Design the shaft that takes an exoskeleton knee drive's torque into the knee; five a year. Heights run outward from the knee's middle plane. The knee's axle has a 10 mm hexagon socket from −5 to 12.8 mm, and an M6 screw can pull from its far end. The joint must have no backlash, yet come apart in service. A torsion spring plate lies from 38 to 46 mm, with a 12 mm bore flatted 4.5 mm from the axis, the flat's two corners rounded to 1.05 mm. An overload plate with a 16 mm hexagon bore lies from 33 to 37 mm; the heads of the spring's screws run in its slots, so one corner of the hexagon must point the way the flat faces. A bearing of 8 × 16 × 5 sits from 49 to 54 mm, and a 4 mm encoder pin starts at 44 mm and runs outward. The spring brings up to 24 N m; in a spasm, 70 N m arrives, mostly through the overload plate.

The 10 mm hexagon decides the material. Taking only the circle inside it, 70,000 / 196 = 357 MPa of shear, too much for aluminium or mild steel. So the shaft is turned from tempered 42CrMo4 bar, and no hardening distorts it afterwards.

The hexagon has two widths. Its first 12 mm is 9.96 mm across flats and slides in by hand; behind that it is 10.02 mm, and an M6 screw in the shaft's end draws the last 6 mm in as a light press. That removes the backlash, and the short press can be pushed off again.

A 21 mm collar parts the two plates. Below it a 16.06 mm hexagon is pressed into the overload plate; above it a 12.03 mm seat with a flat is pressed into the spring. Sharp edges on that flat would overlap the rounded corners of the spring's bore by 0.10 mm, where the press takes only 0.015 mm a side. So both edges are rounded to 1.3 mm, which leaves no more overlap there than the press. The end steps down to 8 mm for the bearing, bored 4.04 mm so that the encoder pin can be bonded in.

CAD program (build123d, mm):

```python
"""Output shaft. Of tempered bar. Its hexagon slides into the knee's axle; the draw screw pulls in the last 6 mm, a light press that leaves no backlash."""

import math
from functools import cache
from build123d import *

LEAD_IN = 0.5
PITCH = {3: 0.5, 4: 0.7, 5: 0.8, 6: 1}
B6805 = (25, 37, 7)
B688 = (8, 16, 5)
PIN_PRESS, GLUE_PLAY = 0.02, 0.04
SEAT_Z = -4
SPACER_T = 3
PILOT_Z = SEAT_Z + 2 * B6805[2] + SPACER_T
AXLE_HEX = 10
HEX_Z = -5
RETAINER_T = 3
WHEEL_Z, SPRING_T = 38, 8
HUB_BORE, HUB_FLAT, HUB_PRESS = 12, 4.5, 0.03
FLAT_EDGE = 1.3  # the corners of the spring's bore are rounded to 1.05
DISC_RIM = 5.5
DISC_WEB = 2.5
WHEEL_TOP = WHEEL_Z + SPRING_T
HUB_BEARING_Z = WHEEL_TOP + DISC_RIM - DISC_WEB
SPIDER_PRESS = 0.06
SPIDER_Z = 33
SPIDER_T = 4
SPIDER_HEX = 16
SHAFT_D, SHAFT_COLLAR, HEX_TIGHT_Z, HEX_PLAY, DRAW_TAP = 12, 21, 7, 0.04, 12
SPINDLE_D = 4
SPINDLE_Z = 44


def at_height(z, points, down=False):
    """Places on the level z; down turns them over, for features that enter from below."""
    return [Location((x, y, z), (180 * down, 0, 0)) for x, y in points]


def half_section(*points):
    """The section of a turned shape through (radius, z) corners; a third number chamfers that corner."""
    corners = []
    for before, p, after in zip(points[-1:] + points[:-1], points, points[1:] + points[:1]):
        for q in (before, after) if len(p) > 2 else ():
            k = p[2] / math.dist(p[:2], q[:2])
            corners.append((p[0] + (q[0] - p[0]) * k, p[1] + (q[1] - p[1]) * k))
        corners += [p] if len(p) == 2 else []
    with BuildSketch(Plane.XZ) as sketch:
        Polygon(*corners, align=None)
    return sketch.sketch


def turned(*points):
    with BuildPart() as part:
        revolve(half_section(*points), Axis.Z)
    return part.part


def drilled_depth(m, depth):
    return depth + 2.5 * PITCH[m]


@cache
def tapped(m, depth):
    """A blind tapped hole, down from z = 0."""
    core, deep = (m - PITCH[m]) / 2, drilled_depth(m, depth)
    return turned((0, 0), (m / 2, 0), (m / 2, -depth), (core, -depth), (core, -deep), (0, -deep - 0.6 * core))


def cut(tool, places):
    with Locations(*places):
        add(tool, mode=Mode.SUBTRACT)


SHAFT_END = HUB_BEARING_Z + B688[2]
SHAFT_HEXAGONS = ((SPIDER_HEX + SPIDER_PRESS, SPIDER_Z + SPIDER_T), (AXLE_HEX + PIN_PRESS, PILOT_Z + RETAINER_T + 1), (AXLE_HEX - HEX_PLAY, HEX_TIGHT_Z))  # flats, up to z
SHAFT_FLAT, SPINDLE_HOLE = HUB_FLAT + HUB_PRESS / 2, SPINDLE_D + GLUE_PLAY

shank, collar, small, d, hole = SHAFT_D / 2, SHAFT_COLLAR / 2, B688[0] / 2, (HUB_BORE + HUB_PRESS) / 2, SPINDLE_HOLE / 2
with BuildSketch() as seat:  # the spring's, with its flat
    Circle(d)
    split(bisect_by=Plane.YZ.offset(SHAFT_FLAT), keep=Keep.BOTTOM)
    fillet(seat.vertices().group_by(Axis.X)[-1], FLAT_EDGE)
with BuildPart() as shaft:  # the spring's seat starts 1 mm larger in radius, and is then cut to its section
    revolve(half_section((0, HEX_Z), (shank, HEX_Z, 1.3), (shank, SPIDER_Z - 3), (shank + 1.5, SPIDER_Z - 1), (collar, SPIDER_Z + 1), (collar, WHEEL_Z), (d + 1, WHEEL_Z),
                         (d + 1, WHEEL_TOP + 0.5, LEAD_IN + 1), (5, WHEEL_TOP + 0.5), (5, HUB_BEARING_Z), (small, HUB_BEARING_Z), (small, SHAFT_END, 0.3),
                         (hole, SHAFT_END), (hole, SPINDLE_Z), (0, SPINDLE_Z)), Axis.Z)
    for flats, top in SHAFT_HEXAGONS:
        with BuildSketch(Plane.XY.offset(HEX_Z)):
            Circle(collar + 1)
            RegularPolygon(flats / 2, 6, major_radius=False, mode=Mode.SUBTRACT)
        extrude(amount=top - HEX_Z, mode=Mode.SUBTRACT)
    with BuildSketch(Plane.XY.offset(WHEEL_Z)):
        Circle(collar + 1)
        add(seat.sketch, mode=Mode.SUBTRACT)
    extrude(amount=HUB_BEARING_Z - WHEEL_Z, mode=Mode.SUBTRACT)
    cut(tapped(6, DRAW_TAP), at_height(HEX_Z, [(0, 0)], down=True))

result = shaft.part
```
